A small servo winds a 0.6 mm braided line on a spool. When the line goes slack it must not jump out of its groove. Please design the piece that prevents this. We need 20 a year, for dry indoor use.

Datum: centre of the servo's output face, z outward. The spool has a 22 mm flange from z = 0 to 3 and a 15 mm barrel up to z = 5; its groove runs from z = 3 to 4.2, with a 12 mm root. The 22 mm output disc behind it stands 2 mm out of the case. Two M2 threads sit on ledges at z = −5, at (−6, 13.5) and (−30, 13.5); round each, the case leaves room for a foot up to 5.6 mm across. The line leaves the spool near (1, −6.3) and runs toward −x, up to 10° toward −y. It is already wound and threaded when your piece goes on, along z. The only load is the push of a slack line.

The gap has to be smaller than the line. I give 0.4 mm all round the spool against a 0.6 mm line: a 22.8 mm bore round the flange, a lid 0.4 mm above it, and a 15.8 mm bore round the barrel. The 2.4 mm screw holes let the guard shift by 0.2 mm at each screw, and so turn. The screws are 24 mm apart and the spool's axis lies 22.5 mm from the middle between them, so the ring could move by 0.2 × 22.5 / 12 = 0.38 mm, which would open one side to 0.78 mm, wider than the line. So centre it with a 0.35 mm strip, laid between bore and barrel along the whole ring, while the screws are tightened, then draw it out. As the ring is open on one side, it can still sit off by 0.05 mm along x and 0.06 mm along y, together 0.08 mm: no side is then wider than 0.4 + 0.08 = 0.48 mm.

The line is already strung, so a closed ring can't go on. A little more than a quarter of the ring is cut away from top to bottom, on the side where the line leaves, and the guard slides on along the spool's axis.

Both screws lie on the other side. A bar 5.2 mm wide joins them to the ring, on two round feet that reach down 5 mm to the ledges. The bar clears the case by 0.4 mm.

The load is slight, so 1.2 mm walls are enough. Sintered PA12 makes the stepped ring and feet in one piece without a mould.

The model, in CadQuery:

```python
"""Single spool guard. A shroud that stands closer to the spool than the line is thick, so that a slack line stays in its groove. Its gap is open from top to bottom, and so passes over the strung line."""

import cadquery as cq

INSERTS = {2: (3, 3, 2.4), 3: (4, 5, 3.4), 4: (5, 6, 4.5)}
HORN_RISE = 2
SERVO_STEP = 3
SERVO_HOLES = [(x, y) for x in (-6, -30) for y in (-13.5, 13.5)]
HORN_D = 22
SPOOL_D = 15
SPOOL_WEB = 3
GROOVE_W, GROOVE_PITCH, SPOOL_RIM = 1.2, 2, 1.4
GUARD_GAP, GUARD_WALL, GUARD_FOOT, GUARD_BAR = 0.4, 1.2, 5.2, 1


def span(x, y, z):
    """A block between the given limits."""
    return (
        cq.Workplane("XY")
        .box(x[1] - x[0], y[1] - y[0], z[1] - z[0], centered=False)
        .translate((x[0], y[0], z[0]))
    )


GUARD_HOLES = SERVO_HOLES[1::2]  # on the side away from the line


def grooves(count):
    return [SPOOL_WEB + GROOVE_W / 2 + k * GROOVE_PITCH for k in range(count)]


def spool_height(count):
    return grooves(count)[-1] + SPOOL_RIM


count = 1

skirt, bore, low, lid = HORN_D / 2 + GUARD_GAP, SPOOL_D / 2 + GUARD_GAP, GUARD_GAP - HORN_RISE, SPOOL_WEB + GUARD_GAP
near, far = GUARD_HOLES

guard = (
    cq.Workplane("XY", origin=(0, 0, low))
    .moveTo((near[0] + far[0]) / 2, near[1])
    .slot2D(near[0] - far[0] + GUARD_FOOT, GUARD_FOOT)
    .extrude(GUARD_BAR - low)
    .moveTo(near[0] / 2, near[1])
    .rect(-near[0], GUARD_FOOT)
    .extrude(GUARD_BAR - low)
    .moveTo(0, 0)
    .circle(skirt + GUARD_WALL)
    .extrude(lid + GUARD_WALL - low)
    .moveTo(0, 0)
    .circle(bore + GUARD_WALL)
    .extrude(spool_height(count) - low)
    .moveTo(0, 0)
    .circle(skirt)
    .cutBlind(lid - low)
    .moveTo(0, 0)
    .circle(bore)
    .cutBlind(spool_height(count) - low)
)

posts = (
    cq.Workplane("XY")
    .pushPoints(GUARD_HOLES)
    .circle(GUARD_FOOT / 2)
    .extrude(-(HORN_RISE + SERVO_STEP))
)
holes = (
    cq.Workplane("XY", origin=(0, 0, GUARD_BAR))
    .pushPoints(GUARD_HOLES)
    .circle(INSERTS[2][2] / 2)
    .extrude(-(GUARD_BAR + HORN_RISE + SERVO_STEP))
)

result = (
    guard.union(posts)
    .cut(holes)
    .cut(span((-HORN_D, 1.5), (-HORN_D, 0), (low, HORN_D)))
)
```
